- Limits how far a sweeper's rear axle beam rocks; one stop on each side.
- Datum: the beam's rocking axis, which runs fore and aft.
- The chassis rail above has its underside 275 mm up and spans 347 to 427 mm from the axis.
- The beam is 150 mm high and 100 mm wide, centred on the axis. It must stop at 4 degrees, before a tyre meets the bumper.
- Load: 12 kN on one wheel 838 mm out, which puts about 24 kN on the stop.
- Mud, spray and stones.
- 300 a year.

The stop only has to fill a height under the rail and take compression. A short piece of 80 × 80 × 5 mm S355 hollow section does that. It is as wide as the rail, is sawn square and is welded on before painting.

The length sets the angle. The tilted beam meets the outer edge first, 427 mm from the axis. So the length is 275 − 75/cos 4 − 427 × tan 4 = 170 mm, which leaves 30 mm above a level beam.

At contact only the outer wall bears. Its straight part is 60 × 5 mm, so 24 kN gives 80 MPa. A bolt-on rubber buffer would be quieter but adds parts.

The model, in OpenSCAD:

```openscad
// Axle stop, drawn lying down: x = 0 is the end welded to the rail, and x runs down toward the beam.
// DECK_Z, RAIL_TOP, RAIL_Z and BEAM_Z are heights above the road; the rocking axis is at BEAM_Z.

$fn = 96;

DECK_Z = 820;
DECK_T = 5;
RAIL_W = 80;
RAIL_H = 160;
RAIL_Y = 387;
RAIL_TOP = DECK_Z - DECK_T;
RAIL_OUT = RAIL_Y + RAIL_W / 2;
RAIL_Z = RAIL_TOP - RAIL_H;
BEAM_Z = 380;
BEAM_H = 150;
ROCK = 4;

module rounded_rect(w, h, r) {
    offset(r = r)
        offset(delta = -r)
            square([w, h], center = true);
}

// Hollow section along x, w wide in y and h high in z.
module box_tube(length, w, h, wall) {
    rotate([90, 0, 90])
        linear_extrude(height = length)
            difference() {
                rounded_rect(w, h, 2 * wall);
                rounded_rect(w - 2 * wall, h - 2 * wall, wall);
            }
}

box_tube(RAIL_Z - BEAM_Z - BEAM_H / 2 / cos(ROCK) - RAIL_OUT * tan(ROCK), RAIL_W, RAIL_W, 5);
```
